Two slim pinion shafts drive the wrist of a welding robot. Each runs in a pair of angular contact bearings, set back to back and well apart. This part keeps the inner rings at their distance and turns with the shaft.

Needed: 4,000 a year, two in each robot.

- Shaft journal: 15 mm, with a 20 mm shoulder in front of the first bearing.
- Bearings: 15 x 35 x 11 mm, 56 mm over the pair.
- The outer rings are held 34.00 mm apart by a fixed ring with a 29 mm bore.
- Preload: the inner rings close up by 0.02 mm when the shaft nut is tightened.
- Thrust: up to 3.1 kN.
- Up to about 2,800 rpm, in oil.

The length sets the preload: 34.00 − 0.02 = 33.98 mm, and 0.003 mm more for what the clamping takes, so 33.983 mm. It is turned from C45 and ground to length, because an error of a hundredth would be half the preload.

As it is long and thin, I check how far it gives. With 20 mm outside and 15.2 mm inside its area is 133 mm². The thrust doesn't squeeze it: back to back, the front bearing takes it straight from the shoulder, and the rear one from the nut. The nut does, and it must pull harder than 3.1 kN to keep the rings seated. At 5 kN, about 8 Nm on its M8 thread, the spacer shortens by 5,000 x 34/(206,000 x 133) = 0.006 mm. That adds to the preload, and a thinner wall would add more.

The fixed ring gives too. The threaded ring that clamps the outer rings bears the rearward thrust, so it must pull as hard: 5 kN, about 28 Nm on its M36 x 1.5 thread. With 34.9 mm outside the fixed ring has 296 mm², and shortens by 5,000 x 34/(206,000 x 296) = 0.003 mm. That comes off the preload.

At 33.98 mm the inner rings would thus close up by 0.02 + 0.006 − 0.003 = 0.023 mm, about a sixth too much. At 33.983 mm they close up by 0.017 + 0.006 − 0.003 = 0.02 mm. That holds only if the nut and the threaded ring are tightened to those torques, so I ask for both on the wrist's assembly drawing.

The 20 mm outside matches the shaft's shoulder, so both sides of the front bearing's inner ring are backed to the same diameter. It also leaves 4.5 mm to the fixed ring.

The bore has 0.2 mm of play, so that the spacer slides over the journal and settles against the two rings. Edges are broken by 0.3 mm, and the piece is blackened.

CAD program (build123d, mm):

```python
"""Wrist inner spacer."""

import math
from dataclasses import dataclass
from build123d import *

LEAD_IN = 0.5
PRELOAD = 0.02  # the inner spacer of a back-to-back pair of bearings is so much shorter than what parts their outer rings, once both are clamped
SQUEEZE = 0.003  # clamping shortens the wrist's inner spacer by so much more than its outer one
QUENCH = 0.05  # a hardened tooth strays by so much


def polar(radius, angle, about=(0, 0)):
    return about[0] + radius * math.cos(math.radians(angle)), about[1] + radius * math.sin(math.radians(angle))


def spun(points, place=Location(), mode=Mode.ADD):
    """Revolves the corners (radius, z) about the z of a place."""
    section = Face(Wire.make_polygon([(r, 0, z) for r, z in points]))
    revolve(place * section, Axis.Z.located(place), mode=mode)


def machine(features):
    for feature in features:
        feature.cut()


@dataclass
class Turned:
    """A turned piece: (diameter, length) outside and inside from z = 0 up, every edge broken."""
    outside: list
    inside: list
    edge: float = LEAD_IN
    bevel: float = 0  # a larger chamfer at the top
    nose: float = 0  # depth of a 20 degree lead-in at the bottom, for the lip of a seal

    @property
    def length(self):
        return sum(length for _, length in self.outside)

    def line(self, steps, side):
        points, z = [], 0
        for k, (diameter, length) in enumerate(steps):
            r = diameter / 2
            drops = [side * (r - steps[n][0] / 2) if 0 <= n < len(steps) else math.inf for n in (k - 1, k + 1)]
            low, high = (max(0, min(self.edge, drop / 2, length / 3)) for drop in drops)
            if self.bevel and side > 0 and k == len(steps) - 1:
                high = self.bevel
            if self.nose and side > 0 and k == 0:
                points += [(r - self.nose, 0), (r, self.nose / math.tan(math.radians(20)))]
            else:
                points += [(r - side * low, z), (r, z + low)] if low else [(r, z)]
            z += length
            points += [(r, z - high), (r - side * high, z)] if high else [(r, z)]
        return points

    def revolve(self):
        bore = self.line(self.inside, -1) if self.inside else [(0, 0), (0, self.length)]
        spun(self.line(self.outside, 1) + bore[::-1])


@dataclass
class Spur:
    """A spur gear with teeth from z = 0 to width, then a hub; the recess takes an end screw (both: diameter, length)."""
    module: float
    teeth: int
    width: float
    bore: float
    hub: tuple = ()
    recess: tuple = ()

    @property
    def backlash(self):
        """Of one gear: a pair keeps 0.04 modules where both have strayed the tight way."""
        return 0.02 * self.module + QUENCH

    @property
    def blank(self):
        steps = [(self.module * (self.teeth + 2), self.width)] + ([self.hub] if self.hub else [])
        mouth = [self.recess] if self.recess else []
        return Turned(steps, mouth + [(self.bore, sum(s[1] for s in steps) - sum(s[1] for s in mouth))], 0.3)

    def section(self):
        pressure, pitch = math.radians(20), self.module * self.teeth / 2
        base, root, tip = pitch * math.cos(pressure), pitch - 1.25 * self.module, pitch + self.module

        def half(r):
            roll = math.acos(min(base / r, 1))
            thick = (math.pi * self.module / 2 - self.backlash) / (2 * pitch)
            return math.degrees(thick + math.tan(pressure) - pressure - math.tan(roll) + roll)

        edges, step, foot = [], 360 / self.teeth, max(base, root)
        for k in range(self.teeth):
            rise, fall = ([polar(r, k * step + side * half(r)) for r in (root, foot, pitch, tip)] for side in (-1, 1))
            edges += [Edge.make_three_point_arc(*flank[1:]) for flank in (rise, fall)]
            edges += [Edge.make_line(*flank[:2]) for flank in (rise, fall) if foot > root]
            edges += [Edge.make_line(rise[3], fall[3]), Edge.make_line(fall[0], polar(root, (k + 1) * step - half(root)))]
        return Face(Wire(edges))


@dataclass
class Hypoid:
    """A bought high-ratio hypoid set with a pinion of one start, and the pinion's mounting."""
    ratio: int
    ring: tuple  # inner and outer diameter of the teeth
    offset: float
    head: float  # diameter of the pinion
    lead: float  # of its tooth; negative for a left hand
    depth: float  # of the teeth
    play: float  # of the ring's gaps, a side
    collar: float  # length of the pinion's thick part in front of its bearings
    bearing: tuple
    span: float  # over both bearings
    reach: float  # from the mouth of their bore to the ring's axis
    wheel: Spur

    @property
    def mesh(self):
        """Toe, middle and heel of the teeth, along the pinion from the ring's axis."""
        toe, heel = (math.sqrt(d ** 2 / 4 - self.offset ** 2) for d in self.ring)
        return toe, (toe + heel) / 2, heel

    @property
    def height(self):
        """Of the pinion's axis over the tips of the ring's teeth."""
        return self.head / 2 - self.depth

    @property
    def shim(self):
        """DIN 988, under the outer ring of the front bearing."""
        return self.bearing[1] - 10, self.bearing[1], 0.5

    def tooth(self, foot, top, play=0.0):
        """Corners (across, up) of the pinion's tooth between two shares of the depth from the pitch line."""
        return [(side * (abs(self.lead) / 4 + play - up * self.depth * math.tan(math.radians(22.5))), up * self.depth)
                for side, up in ((-1, foot), (-1, top), (1, top), (1, foot))]


ELBOW_UP = 200
FOREARM_LENGTH = 640
J5 = (-FOREARM_LENGTH, 0)  # y and z in the forearm
SHAFT_BEARING = (15, 35, 11)  # hypoid pinions and cross shaft: C0 4.65 kN, twice the wrist pinions' equivalent load at peak torque
SHAFT_COLLAR = 20
GEAR_FACE = 75
GEAR_DEPTH = 23
J4_WHEEL = Spur(1, 60, 8, 8, (20, 7))
J4_HYPOID = Hypoid(40, (84, 116), 30, 20, -5.29, 3.2, 0.09, 4, SHAFT_BEARING, 26, ELBOW_UP - GEAR_FACE - GEAR_DEPTH, J4_WHEEL)
WRIST_FACE = -502
WRIST_WHEEL = Spur(0.6, 51, 8, 8, (SHAFT_COLLAR, 12))
WRIST_MOUTH = WRIST_FACE - 28
J5_HYPOID = Hypoid(41, (63, 76), 24, 15, -4.04, 2, 0.02, 14, SHAFT_BEARING, 56, WRIST_MOUTH - J5[0], WRIST_WHEEL)


def spacer(inside, outside, length):
    """Ground to the length that preloads a pair of bearings."""
    return Turned([(outside, length)], [(inside, length)], 0.3)


def spacers(hypoid, squeeze=0.0):
    bore, outside, width = hypoid.bearing
    gap = hypoid.span - 2 * width
    return {"inner": spacer(bore + 0.2, bore + 5, gap - PRELOAD + squeeze), "outer": spacer(outside - 6, outside - 0.1, gap)}


SPACERS = {(joint, side): piece for joint, hypoid, squeeze in (("J4", J4_HYPOID, 0), ("wrist", J5_HYPOID, SQUEEZE))
           for side, piece in spacers(hypoid, squeeze).items()}
turned = SPACERS["wrist", "inner"]
cuts = ()
o_ring_groove = None

with BuildPart() as piece:
    turned.revolve()
    if o_ring_groove:
        root, start, width = o_ring_groove
        spun([(root / 2, start), (root, start), (root, start + width), (root / 2, start + width)], mode=Mode.SUBTRACT)
    machine(cuts)

result = piece.part
```
